A balancing air cylinder hangs between two forks, one at its foot and one at its rod. The same pin serves both.

1. Each fork has two 10 mm plates with 30 mm bored holes, their inner faces 80 mm apart. Welding and paint can make the fork slightly wider than 100 mm overall.
2. The foot's eye is 78 mm wide. The rod's eye is 40 mm wide, centred, with a bronze bush.
3. Load: 13.2 kN across the pin. The rod end turns by about 70° at each full lift.
4. The pin goes in and comes out from one side, by hand, with the cylinder in place, and cannot work loose.
5. Yearly need: 120.

The narrow rod eye is the hard case. Half the load, 6.6 kN, acts at each plate's middle, 45 mm from the centre, and the eye spreads its share over 40 mm. The bending moment is 6,600 × 35 = 231 N·m, or 87 MPa in a 30 mm pin. Strength is ample; 42CrMo4 is chosen because it wears better than mild steel in the turning bush.

It is turned from bar in one piece with a 48 × 8 mm head, which stops it on one side. The shank is 29.96 mm, so it slides in by hand. On the other side a groove takes a circlip.

The groove starts 101.5 mm from the head, 1.5 mm beyond the nominal fork. That allows for a wide fork, and shim rings take up what is left. Another 4.4 mm of shank backs the groove.

The part in CadQuery (millimetres):

```python
"""Cylinder pin."""

import cadquery as cq

HEAVY = 20
LIGHT = 10
SLIP = 0.04  # off a pin that slides into a bored hole
EDGE = 0.8
EAR_GAP = HEAVY + 2
LUG_Y = 40
PINS = {"Cylinder pin": (30, 2 * (LUG_Y + LIGHT), 48, 8), "Hinge pin": (30, 168, 56, 10), "Crank pin": (25, 168, 38, 10), "Hanger pin": (25, 74, 38, 8),
        "Lug pin": (20, EAR_GAP + 2 * LIGHT, 26, 4)}
CIRCLIPS = {20: (1.2, 19, 1.3), 25: (1.2, 23.9, 1.3), 30: (1.5, 28.6, 1.6)}
PIN_PLAY, PIN_END = 1.5, 6  # the end play takes up a welded, painted fork

name = "Cylinder pin"

bore, grip, head, high = PINS[name]
_, groove, wide = CIRCLIPS[bore]

pin = (
    cq.Workplane("XY")
    .circle(head / 2)
    .extrude(high)
    .edges("%CIRCLE")
    .chamfer(EDGE)
    .faces(">Z")
    .workplane()
    .circle((bore - SLIP) / 2)
    .extrude(grip + PIN_PLAY + PIN_END)
    .faces(">Z")
    .edges()
    .chamfer(EDGE)
)
circlip_groove = (
    cq.Workplane("XY", origin=(0, 0, high + grip + PIN_PLAY))
    .circle(groove / 2 + 3)
    .circle(groove / 2)
    .extrude(wide)
)

result = pin.cut(circlip_groove)
```
